The lower front of a benchtop analyzer is closed by an apron that laboratory staff take off to empty two drip pans. It must come away forward with the machine standing on its feet.

Datum: x from the middle, y from the machine's middle (front negative), z from the bench.

- Front face: a plane through y −269, z 125.5, leaning under by 22°. Nothing may rise above z 126.
- Side frames: M3 threads at x ±244, z 74, behind that plane.
- Base underside: z 25. Three shoulder studs hang from it at x −180, 0 and 180, y −210, with shoulder 5 mm across and 2 mm long and head 9 mm.
- Front feet: 38 mm across, at x ±232, y −196.
- Cheeks: 536 mm apart.
- Drip pans: front rims at y −261, z 116; the apron keeps them from sliding out.
- Wiped with disinfectant, handled bare-handed. 500 a year.

Staff should have few screws to undo, so the lower edge hooks on and only the face is screwed. The apron is one sheet of 1.5 mm steel, 534 mm wide, laser cut, bent twice and powder coated. It leaves 1 mm to each cheek.

The lower flange runs back to y −200 under the base. Three slots 6 mm wide, open at the back, slide on the 5 mm stud shoulders. Their mouths flare to 12 mm, so the apron finds all three studs without aim. The 2 mm shoulders leave 0.5 mm over the sheet, so it slides without being clamped.

Round each front foot the flange is cut back on a 42 mm circle. That clears the foot by 2 mm, and as the cut is open to the back, the apron draws straight off forward.

Two 3.4 mm holes in the face take the screws. A 10 mm return stiffens the top edge. The blank's edges are brushed round before bending, because bare hands hold them.

The model, in build123d:

```python
"""Apron. With its two front screws out, it is drawn off forward and lays the drip pans free."""

import math
from build123d import *

DOWN = (0, 0, -1)
SIDES = (-1, 1)
HANGING = (Align.CENTER, Align.CENTER, Align.MAX)


def facing(way, points):
    """Places whose z points out of the work, for holes and for what goes into them."""
    return [Plane(point, z_dir=way).location for point in points]


def turned(y, z, angle):
    a = math.radians(angle)
    return y * math.cos(a) - z * math.sin(a), y * math.sin(a) + z * math.cos(a)


CLEAR = {2.5: 2.9, 3: 3.4, 4: 4.5, 5: 5.5, 6: 6.6}
SKIN_T = 1.5
FOOT_D = 38
FOOT_H = 25
FOOT_AT = [(side * 232, y) for side in SIDES for y in (-196, 240)]
APRON_TOP, APRON_ANGLE, APRON_RETURN, APRON_UNDER = (-269, 125.5), 22, 10, -200
APRON_HALF, APRON_SCREW_X, APRON_SCREW_Z = 267, 244, 74
APRON_STUD_AT, APRON_NOTCH = [(x, -210) for x in (-180, 0, 180)], FOOT_D + 4  # its lower flange slides on three studs and is notched round the front feet
APRON_SLOT_W = 6
APRON_WAY = (0, *turned(-1, 0, APRON_ANGLE))


def apron(z, inward=0):
    """(y, z) on the apron's face, or on a plane so far behind it."""
    a = math.radians(APRON_ANGLE)
    return APRON_TOP[0] + (APRON_TOP[1] - z) * math.tan(a) + inward / math.cos(a), z


APRON_SPOTS = facing(APRON_WAY, [(side * APRON_SCREW_X, *apron(APRON_SCREW_Z)) for side in SIDES])


def bore(spots, d, depth):
    with Locations(*spots):
        Cylinder(d / 2, depth, align=HANGING, mode=Mode.SUBTRACT)


def shifted(points, by, closed=True):
    """An outline moved to the left of its way: inward, if it runs anticlockwise."""
    points = [Vector(p) for p in points]
    ways = [(b - a).normalized() for a, b in zip(points, points[1:] + points[:closed])]
    lefts = [Vector(-way.Y, way.X) for way in ways]
    pairs = zip([lefts[-1 if closed else 0], *lefts], lefts if closed else [*lefts, lefts[-1]])
    return [tuple(p + (a + b) * (by / (1 + a.dot(b))))[:2] for p, (a, b) in zip(points, pairs)]


def turns_left(a, b, c):
    return (Vector(b) - Vector(a)).cross(Vector(c) - Vector(b)).Z > 0


def bent(points, t, plane=Plane.YZ, radius=None):
    """Section of a bent sheet. One face follows the points and the metal lies to their left; the inside radius is t, if none is given."""
    other, radius = shifted(points, t, closed=False), radius or t
    with BuildSketch(plane) as section:
        Polygon(*points, *other[::-1], align=None)
        for a, b, c, twin in zip(points, points[1:], points[2:], other[1:]):
            left = turns_left(a, b, c)
            for corner, r in ((b, radius + t * left), (twin, radius + t * (not left))):
                fillet(section.vertices().sort_by_distance((*corner, 0))[0], r)
    return section.sketch


bottom = FOOT_H - SKIN_T
with BuildPart() as sheet:
    extrude(bent([(APRON_TOP[0] + APRON_RETURN, APRON_TOP[1]), APRON_TOP, apron(bottom), (APRON_UNDER, bottom)], SKIN_T), amount=APRON_HALF, both=True)
    bore(APRON_SPOTS, CLEAR[3], SKIN_T)
    with BuildSketch(Plane.XY.offset(bottom)):
        with Locations(*[(x, APRON_UNDER) for x, _ in APRON_STUD_AT]):
            SlotCenterToCenter(2 * (APRON_UNDER - APRON_STUD_AT[0][1] + 1), APRON_SLOT_W, rotation=90)
            RegularPolygon(APRON_SLOT_W, 4)  # lead-in
    extrude(amount=SKIN_T, mode=Mode.SUBTRACT)
    bore(facing(DOWN, [(x, y, bottom) for x, y in FOOT_AT if y < 0]), APRON_NOTCH, SKIN_T)

result = sheet.part
```
